- Closes the top of a small quadcopter's body and ties its four posts together in a crash.
- Datum: the craft's centre, nose toward -y.
- Posts: 4 mm across, M2 thread, at (±10.5, ±26.5). Screws enter from above.
- Beneath it lies a radio receiver, 10.5 mm wide and 17 mm long, centred at (0, 2), with 1.2 mm of air above. The plate must reach over both its long edges.
- Four nuts, 4 mm across, hold the circuit boards at (±10, ±10). They must be reachable from above with the plate on.
- A soft fin rises between the front posts, ahead of y = -26, and leans back over the plate. The plate slides in under it from behind.
- As light as possible; 500 a year.

The receiver and the nuts set the shape between them. A waist 12 mm wide reaches over both edges of the 10.5 mm receiver, and passes the nuts with more than 1 mm to spare, so a customer can lift the boards' nuts without opening the cage.

From the waist the plate spreads into four horns that end in a 3 mm radius round each post screw. Between the horns its edge stops at y = ±26, which leaves the fin's root free.

I mill it from 1.5 mm 7075-T6 sheet and anodise it. Five windows take out mass and leave webs of at least 2.4 mm. Their corners have a radius of 1 mm or more, for a 2 mm cutter.

Front and rear are alike, as are the two sides, so it can't be fitted the wrong way round.

The part in CadQuery (millimetres):

```python
"""Top plate."""

import math
import cadquery as cq

CORNERS = [(-1, 1), (-1, -1), (1, 1), (1, -1)]  # signs of x and y: rear right, front right, rear left, front left
PLATE_T = 1.5
M2_CLEAR = 2.2
POST_X = 10.5
POST_Y = 26.5
TOP_OUTLINE = [(8.4, 0, 1.5), (6, 3, 2), (6, 10.5, 2), (10, 14.5, 3), (10.4, 20, 6), (17.8, 33.8, 3), (3, 26, 6)]
TOP_WINDOW = [(1, 16, 1), (2.8, 13, 1), (6.2, 14, 1), (7.8, 19.2, 1), (5.2, 20.4, 1)]
TOP_EYE = [(2.8, 0, 1.5), (1, 4.6, 1)]


def outline(wp, corners):
    """Draw a closed wire from corners (x, y, radius) on a workplane."""
    points = [cq.Vector(x, y) for x, y, _ in corners]
    runs = []
    for k, (at, (*_, radius)) in enumerate(zip(points, corners)):
        back, on = (points[k - 1] - at).normalized(), (points[(k + 1) % len(points)] - at).normalized()
        half = math.acos(back.dot(on)) / 2
        reach = radius / math.tan(half)
        runs.append((at + back * reach, at + (back + on).normalized() * (radius / math.sin(half) - radius), at + on * reach))
    wp = wp.moveTo(runs[-1][2].x, runs[-1][2].y)
    for start, middle, end in runs:
        wp = wp.lineTo(start.x, start.y).threePointArc((middle.x, middle.y), (end.x, end.y))
    return wp.close()


def all_round(quarter):
    """The corners of one quarter, mirrored about both axes."""
    half = quarter + [(-x, y, r) for x, y, r in reversed(quarter) if x]
    return half + [(x, -y, r) for x, y, r in reversed(half) if y]


def four(x, y):
    return [(sx * x, sy * y) for sx, sy in CORNERS]


plate = outline(cq.Workplane("XY"), all_round(TOP_OUTLINE))
plate = outline(plate, all_round(TOP_EYE))
for sx, sy in CORNERS:
    plate = outline(plate, [(sx * x, sy * y, r) for x, y, r in TOP_WINDOW])
plate = plate.extrude(PLATE_T)

result = (
    plate.faces(">Z")
    .workplane(origin=(0, 0, PLATE_T))
    .pushPoints(four(POST_X, POST_Y))
    .hole(M2_CLEAR)
)
```
